- Base of a six-axis welding arm: it joins the first rotary joint to a cart. Heights are from the cart's plate.
- Plate: four M8 threads on a 170 mm circle at 0°, 90°, 180° and 270°; two 8 mm locating pins on the same circle, a round one at 45° and a diamond one at 225°, standing 10 mm proud.
- Joint: seats at 84 mm. Flange 142 mm across, pilot 116 mm and 3 mm deep, twelve M5 screws on a 132 mm circle from 15°, one 4 mm pin on that circle at 90°. Its barrel is 150 mm across.
- A round cable connector with an M25 x 1.5 thread enters at 118°, 34 mm up. Its wires rise through the middle.
- Tilting moment up to 433 N m.
- Workshop dust and splashes. One per arm, 300 a year.

The part is a hollow cone between a 190 mm base and a 150 mm joint, so I turn it from thick 6061-T6 tube. At this volume that needs no pattern, and much of the open middle isn't cut to waste. The wall is thinnest near the top, where 433 N m gives 433,000 / 119,000 = 3.6 MPa.

The bore is 136 mm, under a 14 mm roof with a 100 mm opening for the wires. The roof holds the M5 threads blind, 9.5 mm deep. Four milled pockets, 30 mm wide, let the M8 heads sit on a 14 mm base within the outline and leave 8.5 mm of wall behind them. The holes for the locating pins are blind from below. At 118° a 38 mm flat is milled for the connector's seal, and its thread runs through the wall between two pockets.

The model, in CadQuery:

```python
"""Foot."""

import cadquery as cq
import math

PITCH = {2.5: 0.45, 3: 0.5, 4: 0.7, 5: 0.8, 6: 1, 8: 1.25, 10: 1.5, 12: 1.75, 16: 2}
CLEAR = {2.5: 2.9, 3: 3.4, 4: 4.5, 5: 5.5, 6: 6.6, 8: 9, 10: 11}
RUN_OUT = 2.5  # pitches of drilled hole under a blind thread


class FOOT:
    d, high, rim, neck = 190, 84, 16, 72
    bore, top, way, pcd = 136, 14, 100, 170
    pocket, pocket_at, seat, dowel = 30, 91.5, 14, 8


class MARK:  # notches on both sides of each seam, which line up at the joint's zero
    wide, deep, long = 2.4, 1, 4


class FOOT_SOCKET:  # M23 hybrid connector, behind the foot
    angle, z, at = 118, 34, 80
    seat, m, thread = 38, 25, 12


RING_COUNT = 12
PILOT_DEEP = 3


class LARGE:
    barrel, disc, pilot = 150, 5, 116
    thread, dowel, flange_pcd, m = 9.5, 4, 132, 5


DOWEL_LONG = 10  # of the pin that clocks each output


def ring(pcd, count, z=0, start=0):
    """Places on a bolt circle."""
    return cq.Workplane("XY", origin=(0, 0, z)).polarArray(pcd / 2, start, 360, count)


def drill(places, d, deep):
    """Holes that go down from places."""
    return places.circle(d / 2).extrude(-deep)


def output_holes(s, z=0):
    return ring(s.flange_pcd, RING_COUNT, z, 15)


def dowel_deep(s):
    return DOWEL_LONG - s.disc + 0.5


roof = FOOT.high - FOOT.top
pilot_floor = FOOT.high - PILOT_DEEP - 1
foot = (
    cq.Workplane("XZ")
    .polyline([
        (FOOT.bore / 2, 1),
        (FOOT.bore / 2 + 1, 0),
        (FOOT.d / 2 - 1, 0),
        (FOOT.d / 2, 1),
        (FOOT.d / 2, FOOT.rim),
        (LARGE.barrel / 2, FOOT.neck),
        (LARGE.barrel / 2, FOOT.high),
        (LARGE.pilot / 2 + 0.3, FOOT.high),
        (LARGE.pilot / 2, FOOT.high - 0.3),
        (LARGE.pilot / 2, pilot_floor),
        (FOOT.way / 2, pilot_floor),
        (FOOT.way / 2, roof),
        (FOOT.bore / 2, roof),
    ])
    .close()
    .revolve(360, (0, 0, 0), (0, 1, 0))
)

# Blind threads, and the core hole that runs on under them
foot = foot.cut(drill(output_holes(LARGE, FOOT.high), LARGE.m, LARGE.thread))
foot = foot.cut(drill(output_holes(LARGE, FOOT.high), LARGE.m - PITCH[LARGE.m], LARGE.thread + RUN_OUT * PITCH[LARGE.m]))

# clocking dowel and zero marks
foot = foot.cut(drill(ring(LARGE.flange_pcd, 1, FOOT.high, 90), LARGE.dowel - 0.02, dowel_deep(LARGE) + 0.5))
foot = foot.cut(drill(ring(LARGE.barrel + MARK.wide - 2 * MARK.deep, 2, FOOT.high, 90), MARK.wide, MARK.long))

# pockets for the bolts
foot = foot.cut(
    ring(2 * FOOT.pocket_at + FOOT.pocket, 4, FOOT.seat)
    .slot2D(2 * FOOT.pocket, FOOT.pocket)
    .extrude(FOOT.high)
)
foot = foot.cut(drill(ring(FOOT.pcd, 4, FOOT.seat), CLEAR[8], FOOT.seat))
foot = foot.cut(ring(FOOT.pcd, 2, 0, 45).circle((FOOT.dowel + 0.02) / 2).extrude(11))

# socket port, looking outward
angle = math.radians(FOOT_SOCKET.angle)
FOOT_PORT = cq.Plane(
    origin=(FOOT_SOCKET.at * math.cos(angle), FOOT_SOCKET.at * math.sin(angle), FOOT_SOCKET.z),
    xDir=(0, 0, 1),
    normal=(math.cos(angle), math.sin(angle), 0),
)
foot = foot.cut(cq.Workplane(FOOT_PORT).circle(FOOT_SOCKET.seat / 2).extrude(FOOT.d / 2 - FOOT_SOCKET.at + 1))
foot = foot.cut(drill(cq.Workplane(FOOT_PORT), FOOT_SOCKET.m, FOOT_SOCKET.thread + 3))

result = foot
```
